- Eighty of these sheets form the rotor core of a servo motor, 40 mm long. It carries the magnets and passes their torque, up to 7.2 N m, to the shaft.
- Shaft: seat 24.000 to 24.013 mm across, with a keyway 4.1 wide whose floor lies 10.3 mm from the axis. The sheets slide on and are bonded.
- Magnets: two rows of ten arcs, each with an inside radius of 18.5 mm, spanning 32.5°, 1.4 mm thick at its edges and 3.5 in the middle. They are glued on and wrapped with yarn.
- The second row must stand 3° round from the first, against cogging, and each magnet needs a stop that sets its angle.
- Speed: 3000 rpm.
- 1.6 million sheets a year, preferably of one kind.

One sheet can serve both magnet rows if its key stands half the stagger, 1.5°, off a pole. Turned over, it puts its poles 1.5° to the other side, and the rows differ by 3°. That needs one die instead of two.

The sheet is 0.5 mm M400-50A, phosphated. A compound die cuts bore and rim in one stroke, so that they run true.

The rim is 37 mm across, to fit the magnets. Ten ribs, 0.9 wide, stand in the 1.1 mm gaps between them and set their angle. They rise only 0.6 mm, below the magnets' 1.4 mm edges, so the yarn never touches them.

Under the magnets lie 6.5 mm of iron, more than half a magnet's width of 10.5, so the field there is no denser than in the magnets. The bore is 24.04 mm, a sliding fit for the bond. The 4 mm tab reaches in by 1.5 mm. At 7.2 N m the eighty tabs share about 640 N, about 16 MPa on the 1.0 mm of their flanks that bears between the rounded corners and the shaft's rim.

CAD program (FreeCAD, mm):

```python
"""Rotor lamination. Its tab stands half the stagger off a pole, so the second row is the first turned over."""

import FreeCAD as App
import Part
from FreeCAD import Vector

SHEET = 0.5
SLOT_R = 0.3
POLES = 10
CORE_D = 37
STAGGER = 3
RIB = (0.9, 0.6)
TAB = (4, 1.5)
CORE_SEAT = 24
CORE_BORE = CORE_SEAT + 0.04


def rotor_outline():
    disc = Part.makeCylinder(CORE_D / 2, SHEET)
    rib = Part.makeBox(2 * RIB[1], RIB[0], SHEET, Vector(CORE_D / 2 - RIB[1], -RIB[0] / 2, 0))
    ribs = [rib.rotated(Vector(0, 0, 0), Vector(0, 0, 1), i * 360 / POLES) for i in range(POLES)]
    outline = disc.multiFuse(ribs).removeSplitter()
    return outline.rotated(Vector(0, 0, 0), Vector(0, 0, 1), (STAGGER + 360 / POLES) / 2)


def rotor_bore():
    tab = Part.makeBox(2 * TAB[1], TAB[0], SHEET, Vector(CORE_SEAT / 2 - TAB[1], -TAB[0] / 2, 0))
    corners = [e for e in tab.Edges if e.BoundBox.ZLength > SHEET / 2]
    tab = tab.makeFillet(SLOT_R, corners)
    return Part.makeCylinder(CORE_BORE / 2, SHEET).cut(tab)


lamination = rotor_outline().cut(rotor_bore())

result = lamination
Part.show(result)
```
